- Encloses a small HD camera, lets it tilt, and takes a push-on lens filter.
- Datum: tilt axis; "ahead" is where the lens looks.
- Camera: a 9.6 mm lens barrel ending 6.6 ahead; a lens holder 9.8 wide and 11 high; a sensor board 13 wide and 15.6 high, its front face 1.8 behind the axis. Bonded in from the back; it gets warm.
- Cradle: cheeks with inner faces 8.2 mm to each side. Thread-forming M1.4 screws reach in to 5.35 mm from the middle.
- Tilt stops touch the rear rim, 1.8 behind the axis, from 7 mm outward.
- Filter ring: bore 15.4 H8, 1.2 mm deep; must hold in flight and pull off by hand.
- Quantity: 4,000 a year.

The housing is a 16 mm square ABS box, 8.4 mm deep, open at the back so that the camera goes in from there. The barrel fills a 9.8 mm hole in front, and the sensor board rests on the rear rim above and below. The walls are 1.2 mm with 1° draft.

A 1.2 mm wall gives a tilt screw too little thread. Ribs inside and round pads outside deepen it, so each screw bites 8.2 − 5.35 = 2.85 mm in a 1.1 mm pilot. The ribs stop 5.2 mm from the middle, clear of the lens holder.

A plain moulded spigot could not hold the ring's fit. This one is 15.2 mm across, with four narrow crush ribs that reach 15.5 mm, so only these need gauging. They are 0.06 to 0.21 mm tight in the ring.

Each side has six vents. Four let heat out; the middle two are blind, because the screw's rib runs behind them. One slide a side forms vents, pad and screw hole.

The part in build123d (millimetres):

```python
"""Camera housing. About the tilt pivot; the lens looks along -y."""

from build123d import *

MOULDED_PLAY = 0.2
DRAFT = 1
HOUSING_W, HOUSING_FRONT, HOUSING_BACK, HOUSING_WALL = 16, 6.6, 1.8, 1.2  # front and back from the pivot
VENTS, VENT_PITCH, VENT, VENT_Y = 6, 2.2, (2.6, 1), -4
PIVOT_PAD_D = 3.4
PIVOT_PAD_X = 8.2
PIVOT_BOSS_X = 5.2
PIVOT_PILOT_D = 1.1
LENS_D, SPIGOT_D, SPIGOT_L, SPIGOT_MOUTH = 9.6, 15.4, 1.2, 12.6
GRIP = 0.1
GRIP_RIBS, GRIP_RIB_W, GRIP_RIB_TURN = 4, 1, 45  # on the diagonals

depth = HOUSING_FRONT + HOUSING_BACK
with BuildPart() as housing:
    with BuildSketch(Plane.XZ.offset(-HOUSING_BACK)):
        RectangleRounded(HOUSING_W, HOUSING_W, 0.8)
    extrude(amount=depth, taper=DRAFT)
    with BuildSketch(Plane.XZ.offset(-HOUSING_BACK)) as pocket:
        Rectangle(HOUSING_W - 2 * HOUSING_WALL, HOUSING_W - 2 * HOUSING_WALL)
        with GridLocations(HOUSING_W, 0, 2, 1):  # ribs take the pivot screws
            Rectangle(HOUSING_W - 2 * PIVOT_BOSS_X, PIVOT_PAD_D - 0.6, mode=Mode.SUBTRACT)
        fillet(pocket.vertices(), 0.6)
    extrude(amount=depth - HOUSING_WALL, taper=DRAFT, mode=Mode.SUBTRACT)
    fillet(housing.faces().filter_by(Axis.Y).sort_by(Axis.Y)[1].edges(), 0.35)
    with BuildSketch(Plane.XZ.offset(HOUSING_FRONT)):  # spigot for the filter
        with PolarLocations(SPIGOT_D / 2, GRIP_RIBS, GRIP_RIB_TURN):
            Rectangle(GRIP_RIB_W, GRIP_RIB_W)
        Circle((SPIGOT_D + GRIP) / 2, mode=Mode.INTERSECT)
        Circle((SPIGOT_D - MOULDED_PLAY) / 2)
        Circle(SPIGOT_MOUTH / 2, mode=Mode.SUBTRACT)
    extrude(amount=SPIGOT_L)
    with BuildSketch(Plane.XZ.offset(HOUSING_FRONT)):
        Circle((LENS_D + MOULDED_PLAY) / 2)
    extrude(amount=-HOUSING_WALL, mode=Mode.SUBTRACT)
    inner = HOUSING_W / 2 - HOUSING_WALL / 2
    for side in (1, -1):
        with BuildSketch(Plane.YZ.offset(side * inner)):
            Circle(PIVOT_PAD_D / 2)
        extrude(amount=side * (PIVOT_PAD_X - inner))
        with BuildSketch(Plane.YZ.offset(side * PIVOT_PAD_X)):
            Circle(PIVOT_PILOT_D / 2)
        extrude(amount=side * (PIVOT_BOSS_X - PIVOT_PAD_X - 0.1), mode=Mode.SUBTRACT)
        with BuildSketch(Plane.YZ.offset(side * PIVOT_PAD_X)), Locations((VENT_Y, 0)), GridLocations(0, VENT_PITCH, 1, VENTS):
            Rectangle(*VENT)
        extrude(amount=-side * (HOUSING_WALL + 0.4), mode=Mode.SUBTRACT)

result = housing.part
```
